This is the body of a submerged 24 V pump motor whose rotor runs in seawater while its windings stay dry in poured resin. Measured from the motor's midplane, it takes a stator 37.2 mm across, 18.4 mm in bore and 25 mm long, centred, with three 2.4 mm key notches on an 18.8 mm radius. Inside that turns a 14.5 x 25 mm magnet. At +17 mm a rubber bearing pad seats, 11.4 mm across and 7.3 mm long. At -27 mm a removable bearing plug enters, 16.2 mm across, with a 14 x 1.5 O-ring on a 14.06 mm gland, 2.5 mm in. Beyond it a 33.2 mm sleeve turns, reaching in as far as -29.2 mm from a bead at -44.1 mm, and a rubber collar with an inward bead grips the outside, 38 mm across. A cover closes the + end. A 5.5 mm cable leaves sideways through a 15.8 x 14.8 mm rubber foot, 3 mm thick. 20,000 a year.

Water and windings must be parted without a moving seal, so shell, liner and one end wall are a single ABS injection moulding. The liner is 1.0 mm thick: it has to fit between magnet and stator, and any more would cost magnetic gap. Its bore narrows with 0.5 degrees of draft and still clears the magnet by 0.6 mm at the tight end.

The O-ring stands 17.06 mm across and the bore is 16.4 mm, so a square mouth would cut it. A 20 degree lead-in, 1.4 mm long with rounded edges, eases it in to a squeeze of about 23%.

Three posts carry the stator on shoulders at -12.5 mm, and their thin upper parts stand in its notches and key it. The cable boss has a 0.7 mm ledge under the rubber foot and is open below, so resin can reach the foot. The collar's groove is an undercut along the axis, so the mould parts along the axis, with one core from each end.

CAD program (FreeCAD, mm):

```python
"""Motor housing."""

import FreeCAD as App
import Part
from FreeCAD import Vector
from math import radians, sin, tan

DRAFT = 0.5
SLOPE = tan(radians(DRAFT))
SHELL_R, SHOULDER, WALL = 21, 27, 2
FLOOR = SHOULDER - WALL
ROOM_R, COVER_R = 18.7, 19.6  # stator room and the cover's seat
SPIGOT_R, SPIGOT_L, GROOVE_R, GROOVE_W, SOCKET_R = 19, 17, 18.2, 3, 16.72  # under the collars
LINER_R, LINER_WALL, NOSE_R = 8.2, 1, 7  # wet bore of the rotor
LEAD_IN_L, LEAD_IN_ANGLE, LEAD_IN_EDGE = 1.4, 20, 0.5  # at the liner's mouth, for the holder's O-ring (ISO 3601-2)
BOSS_AT, BOSS_W, BOSS_L, BOSS_TOP = -11.5, 18, 19, 28
WELL_W, WELL_L, LEDGE = 14.4, 15.4, 0.7
RELIEF_BASE = 3
SHEET = 0.5
SHEETS = 50
TEETH = 6
STACK = SHEET * SHEETS
KEY_AT = 18.8
KEY_D = 2.4
KEYS = 3
TOOTH_ANGLES = [(k + 0.5) * 360 / TEETH for k in range(TEETH)]
WASHER_T = 1
FLANGE_T = 1.5
END_FLOAT = 0.6
PAD_R = 5.5
PAD_LIP = 1.7
BUSH_AT = STACK / 2 + WASHER_T + END_FLOAT / 2
LINER_END = BUSH_AT + FLANGE_T + PAD_LIP


def rounded(corners, radii):
    """A closed wire round the corners, each rounded to its radius, or sharp at 0."""
    arcs, starts, ends = [], [], []
    for i, corner in enumerate(corners):
        if not radii[i]:
            arcs.append(None)
            starts.append(corner)
            ends.append(corner)
            continue
        back = (corners[i - 1] - corner).normalize()
        ahead = (corners[(i + 1) % len(corners)] - corner).normalize()
        half = back.getAngle(ahead) / 2
        reach = radii[i] / tan(half)
        middle = corner + (back + ahead).normalize() * (radii[i] / sin(half) - radii[i])
        starts.append(corner + back * reach)
        ends.append(corner + ahead * reach)
        arcs.append(Part.Arc(starts[i], middle, ends[i]).toShape())
    edges = []
    for i, arc in enumerate(arcs):
        if arc:
            edges.append(arc)
        edges.append(Part.LineSegment(ends[i], starts[(i + 1) % len(starts)]).toShape())
    return Part.Wire(edges)


def rectangle(length, width, centre, radius=0):
    """A rectangle square to Y, its length along Z and its width along X."""
    x, z = width / 2, length / 2
    corners = [centre + Vector(*c) for c in ((-x, 0, -z), (x, 0, -z), (x, 0, z), (-x, 0, z))]
    return rounded(corners, [radius] * 4)


def turned(outline, radii=None):
    """A solid of revolution about Z from its (r, z) outline."""
    wire = rounded([Vector(r, 0, z) for r, z in outline], radii or [0] * len(outline))
    return Part.Face(wire).revolve(Vector(0, 0, 0), Vector(0, 0, 1), 360)


def spigot(way, at):
    """Outline of a motor end, from its shoulder round to the floor of its socket."""
    steps = [(GROOVE_R, 0.1), (GROOVE_R, GROOVE_W), (SPIGOT_R, GROOVE_W + 0.2), (SPIGOT_R, SPIGOT_L - 1),
             (SPIGOT_R - 0.6, SPIGOT_L), (SOCKET_R + SPIGOT_L * SLOPE, SPIGOT_L), (SOCKET_R, 0)]
    return [(r, at + way * z) for r, z in steps]


def stator_room():
    """The dry room between shell and liner."""
    root, tip = LINER_R + LINER_WALL, LINER_END + 1.5
    return turned([(root, -FLOOR), (ROOM_R, -FLOOR), (ROOM_R + 2 * FLOOR * SLOPE, FLOOR), (NOSE_R, FLOOR),
                   (NOSE_R + 0.1, tip), (root - (tip + FLOOR) * SLOPE, tip)])


def cable_well():
    """The way through the boss, with a ledge for the strain relief."""
    length, width = WELL_L - 2 * LEDGE, WELL_W - 2 * LEDGE
    depth = 9
    taper = 2 * depth * tan(radians(1))
    ledge = Vector(0, BOSS_TOP - RELIEF_BASE, BOSS_AT)
    way = Part.makeLoft([
        rectangle(length, width, ledge),
        rectangle(length - taper, width - taper, ledge - Vector(0, depth, 0)),
    ], True, True)
    seat = Part.Face(rectangle(WELL_L, WELL_W, ledge, 1))
    return way.fuse(seat.extrude(Vector(0, RELIEF_BASE, 0)))


def cable_boss():
    """The drafted boss on the shell, rounded at its top."""
    depth = 11
    spread = depth * tan(radians(1))
    centre = Vector(0, BOSS_TOP, BOSS_AT)
    top = rectangle(BOSS_L, BOSS_W, centre, 1)
    base = rectangle(BOSS_L + 2 * spread, BOSS_W + 2 * spread, centre - Vector(0, depth, 0), 1 + spread)
    boss = Part.makeLoft([top, base], True, True)
    rim = [e for e in boss.Edges if e.CenterOfMass.y > BOSS_TOP - 0.01]
    return boss.makeFillet(0.6, rim)


def boss_roll():
    """The rounded rib along the front of the cable boss."""
    length, width = BOSS_L - 1, 4.6
    depth = 10
    taper = 2 * depth * tan(radians(1))
    top = Vector(1 - BOSS_W / 2, BOSS_TOP - 0.8, BOSS_AT)
    roll = Part.makeLoft([
        rectangle(length, width, top),
        rectangle(length + taper, width + taper, top - Vector(0, depth, 0)),
    ], True, True)
    long_edges = [e for e in roll.Edges if e.CenterOfMass.y > top.y - 0.01 and e.BoundBox.XLength < 0.01]
    return roll.makeFillet(2, long_edges)


def make_housing():
    throat = LINER_R - LEAD_IN_L * SLOPE
    mouth = throat + LEAD_IN_L * tan(radians(LEAD_IN_ANGLE))
    lead_in = [(mouth, -SHOULDER), (throat, LEAD_IN_L - SHOULDER)]
    outline = [(SHELL_R, SHOULDER), (SHELL_R, 0.1 - SHOULDER), *spigot(-1, -SHOULDER), *lead_in,
               (LINER_R - (SHOULDER + LINER_END) * SLOPE, LINER_END), (PAD_R + 0.1, LINER_END), (PAD_R - 0.05, SHOULDER)]
    radii = [LEAD_IN_EDGE if point in lead_in else 0 for point in outline]
    cover_seat = Part.makeCylinder(COVER_R, WALL, Vector(0, 0, FLOOR)).cut(
        Part.makeCylinder(NOSE_R, WALL, Vector(0, 0, FLOOR))
    )
    housing = (
        turned(outline, radii)
        .fuse(cable_boss())
        .fuse(boss_roll())
        .cut(stator_room())
        .cut(cable_well())
        .cut(cover_seat)
    )
    # Three posts carry the stack and key it
    post = turned([(0, -FLOOR), (1.8, -FLOOR), (1.65, -STACK / 2), (KEY_D / 2 - 0.1, -STACK / 2),
                   (KEY_D / 2 - 0.35, STACK / 2), (0, STACK / 2)])
    posts = []
    for k in range(KEYS):
        turn = App.Rotation(Vector(0, 0, 1), TOOTH_ANGLES[0] + k * 360 / KEYS)
        posts.append(post.translated(turn.multVec(Vector(KEY_AT, 0, 0))))
    return housing.fuse(posts).removeSplitter()


result = make_housing()
Part.show(result)
```
